On a CF40 vacuum port, the bolts act on a separate ring that can be turned to any angle before tightening. Design that ring. Heights start at the bolting face and run away from the mating flange.

- Mating flange: 70 mm across; six M6 through-bolts on a 58.7 mm circle; standard thickness 12.7 mm.
- Copper gasket: 48.15 mm across, 2 mm thick, half of it on this side, centred by the ring. Helium must reach its rim when the joint is closed.
- Sealing insert: 48.15 mm across, its flat back at height 7 and 47.3 mm in diameter, its knife circle 41.9 mm. The ring turns on it and pushes on its back.
- Tube behind the insert: 40 ± 0.1 mm outside. The ring slides on over its free end.
- Closing force about 40 kN in total, in air, with bakes at 450 °C.
- 1,500 needed yearly.

A 48.3 mm recess, 7 mm deep, centres both gasket and insert and leaves a 5.7 mm rib to push on the insert's back. The opening is 40.8 mm: it passes the tube, yet the seat starts at 41.0 mm and so supports the 41.9 mm knife circle. Seat pressure is 40 kN / 435 mm² = 92 MPa.

I turn the ring from 304L bar, with face, recess and seat in one chucking because the seat depth sets the knife's bite. Milling adds six 6.7 mm holes and two opposite slots, 3 mm wide. At 1.2 mm deep they reach past the gasket's 1 mm half-thickness, and they lie midway between holes.

The weak spot is twist at the bolt holes. Half the ring, cut through two of them, carries about 29 N·m on some 123 mm³, or 235 MPa, which is over yield. Rim and bolt circle are fixed, so flatness after the first closure has to be tested.

The part in CadQuery (millimetres):

```python
"""Bolt ring. Loose ring, its bolting face on z = 0."""

import math

import cadquery as cq

RING_D = 70
RING_H = 12.7
BOLT_CIRCLE = 58.7
HOLE_COUNT = 6
HOLE_D = 6.7  # clears M6
FIRST_HOLE = 180 / HOLE_COUNT  # degrees from a leak-test slot
RECESS_D = 48.3
OPENING_D = 40.8  # close on the tube, for a wide seat and little sag
OPENING_CHAMFER = 1.6
RING_CHAMFER = 0.6
HOLE_CHAMFER = 0.3
GROOVE_R = 1
GROOVE_DEPTH = 0.3
GROOVE_Z = RING_H / 2
SEAT_DEPTH = 7  # where the rib bears on the insert
SEAT_FILLET = 0.3
SEAT_BREAK = 0.1  # small, to keep the seat wide
SLOT_W = 3
SLOT_DEPTH = 1.2  # lets helium past the gasket's rim
EDGE_BREAK = 0.2

groove_half = math.sqrt(GROOVE_R**2 - (GROOVE_R - GROOVE_DEPTH) ** 2)

ring = (
    cq.Workplane("XZ")
    # Recess for insert and gasket
    .moveTo(RECESS_D / 2 + EDGE_BREAK, 0)
    .lineTo(RECESS_D / 2, EDGE_BREAK)
    .lineTo(RECESS_D / 2, SEAT_DEPTH - SEAT_FILLET)
    .tangentArcPoint((-SEAT_FILLET, SEAT_FILLET))
    .lineTo(OPENING_D / 2 + SEAT_BREAK, SEAT_DEPTH)
    .lineTo(OPENING_D / 2, SEAT_DEPTH + SEAT_BREAK)
    # Opening and top face
    .lineTo(OPENING_D / 2, RING_H - OPENING_CHAMFER)
    .lineTo(OPENING_D / 2 + OPENING_CHAMFER, RING_H)
    .lineTo(RING_D / 2 - RING_CHAMFER, RING_H)
    .lineTo(RING_D / 2, RING_H - RING_CHAMFER)
    # Rim groove
    .lineTo(RING_D / 2, GROOVE_Z + groove_half)
    .threePointArc((RING_D / 2 - GROOVE_DEPTH, GROOVE_Z), (RING_D / 2, GROOVE_Z - groove_half))
    .lineTo(RING_D / 2, RING_CHAMFER)
    .lineTo(RING_D / 2 - RING_CHAMFER, 0)
    .close()
    .revolve(360, (0, 0, 0), (0, 1, 0))
)

# Bolt holes, chamfered on both faces
for face in (">Z", "<Z"):
    ring = (
        ring.faces(face)
        .workplane(origin=(0, 0, 0))
        .polarArray(BOLT_CIRCLE / 2, FIRST_HOLE, 360, HOLE_COUNT)
        .cskHole(HOLE_D, HOLE_D + 2 * HOLE_CHAMFER, 90)
    )

# Two opposite leak-test slots, their edges broken at the recess and along the face
slots = (
    cq.Workplane("YZ")
    .polyline(
        [
            (-SLOT_W / 2 - EDGE_BREAK, 0),
            (-SLOT_W / 2, EDGE_BREAK),
            (-SLOT_W / 2, SLOT_DEPTH),
            (SLOT_W / 2, SLOT_DEPTH),
            (SLOT_W / 2, EDGE_BREAK),
            (SLOT_W / 2 + EDGE_BREAK, 0),
        ]
    )
    .close()
    .extrude(RING_D, both=True)
)
slot_mouths = (
    cq.Workplane("XY")
    .pushPoints([(RECESS_D / 2, 0), (-RECESS_D / 2, 0)])
    .polygon(4, SLOT_W + 2 * EDGE_BREAK)
    .extrude(SLOT_DEPTH)
)

result = ring.cut(slots).cut(slot_mouths)
```
